Each arm of a folding drone hinges up 86° at its inner end, and this part joins tube to hinge. From the hinge's axis outward: the fork's cheeks are 31.9 apart as far as 7 mm, then widen to 33.2, and a round saddle for a 33 mm body runs from 27 to 48. A locking collar with an M35 x 1.5 thread sits from 43.5 to 59.5, threaded from 50.5; it must also run off outward over the tube.

Two 6 mm pins come in from the sides and end 8 mm from the middle. They run in flanged bushes, 8 outside and 6 long with a 1 mm flange 12 across, each inside a 12 x 2 O-ring that gives friction. Wires pass between the pins through a grommet for a 12 mm hole in a 2 mm wall. The carbon tube is 30 ±0.1 outside. Rotor thrust is 73 N, 628 mm out. It lives outdoors; 300 a year.

A body that is round along the arm is quickest to turn, with the ears milled afterwards. The wall between saddle and tube is only 1.4 mm, and 73 N x 582 mm over 1,053 mm³ gives 40 MPa there. 7075 carries that easily and makes a strong thread; anodising protects it.

The bore is 30.2 mm and 40.5 deep, which leaves 0.1 mm of glue all round a tube of nominal size. A 3.1 mm hole takes a rivet that sets the arm's rotation and backs up the bond.

Two ears, 6.5 thick, stand 16 apart, so the wires have the whole width between the pins. They measure 29 over the outside, which squeezes each O-ring from 2 to 1.45 mm against its cheek. The tail is rounded about the hinge's axis, so it turns in the fork without needing extra room. The thread starts 50 mm out and is the largest diameter, and nothing beyond it stops the collar from running off.

The model, in build123d:

```python
"""Tube socket. Its axis is z, the fold's axis y."""

import math
from build123d import *

LOW = (Align.CENTER, Align.CENTER, Align.MIN)
HIGH = (Align.CENTER, Align.CENTER, Align.MAX)
OUT = (1, 0, 0)
RIGHT = (0, -1, 0)
WEB_T = 2
GROMMET_HOLE = 12
GROMMET_ROOM = 17
SOCKET_D, SOCKET_TAIL, SOCKET_END, SOCKET_SEAT, SOCKET_BORE = 33, -9, 60, 19.5, 30.2
EAR_W, EAR_L, EAR_GAP, EAR_ROOT = 29, 17, 16, 15
BUSH_D = 8
LOCK_D = 35
LOCK_START = 50
RIVET_HOLE, SOCKET_RIVET = 3.1, 23.5  # a rivet at each end of the tube sets the rotor's axis upright


def drill(points, way, d, depth):
    """Plain holes from each point along way."""
    with Locations(*[Plane(p, z_dir=way) for p in points]):
        Cylinder(d / 2, depth, align=LOW, mode=Mode.SUBTRACT)


SOCKET_TAIL_R = math.sqrt((SOCKET_D / 2) ** 2 - SOCKET_TAIL ** 2)
SOCKET_OUTSIDE = [(SOCKET_D / 2, 0), (SOCKET_D / 2, LOCK_START - 1), (LOCK_D / 2, LOCK_START), (LOCK_D / 2, SOCKET_END - 1), (LOCK_D / 2 - 1, SOCKET_END)]
SOCKET_INSIDE = [(SOCKET_BORE / 2 + 0.4, SOCKET_END), (SOCKET_BORE / 2, SOCKET_END - 0.4), (SOCKET_BORE / 2, SOCKET_SEAT),
                 (GROMMET_ROOM / 2, SOCKET_SEAT), (GROMMET_ROOM / 2, EAR_ROOT + WEB_T), (GROMMET_HOLE / 2, EAR_ROOT + WEB_T)]

with BuildPart() as socket:
    with BuildSketch(Plane.XZ):
        with BuildLine():
            Polyline(*SOCKET_OUTSIDE, *SOCKET_INSIDE, (GROMMET_HOLE / 2, SOCKET_TAIL), (SOCKET_TAIL_R, SOCKET_TAIL))
            RadiusArc((SOCKET_TAIL_R, SOCKET_TAIL), SOCKET_OUTSIDE[0], -SOCKET_D / 2)
        make_face()
    revolve(axis=Axis.Z)
    with Locations((0, 0, EAR_ROOT)):
        Box(LOCK_D, EAR_GAP, SOCKET_END, align=HIGH, mode=Mode.SUBTRACT)
    with Locations((0, EAR_W, EAR_L), (0, -EAR_W, EAR_L)):
        Box(LOCK_D, EAR_W, SOCKET_END, align=HIGH, mode=Mode.SUBTRACT)
    drill([(0, EAR_W / 2, 0)], RIGHT, BUSH_D, EAR_W)
    drill([(0, 0, SOCKET_RIVET)], OUT, RIVET_HOLE, SOCKET_D)

result = socket.part
```
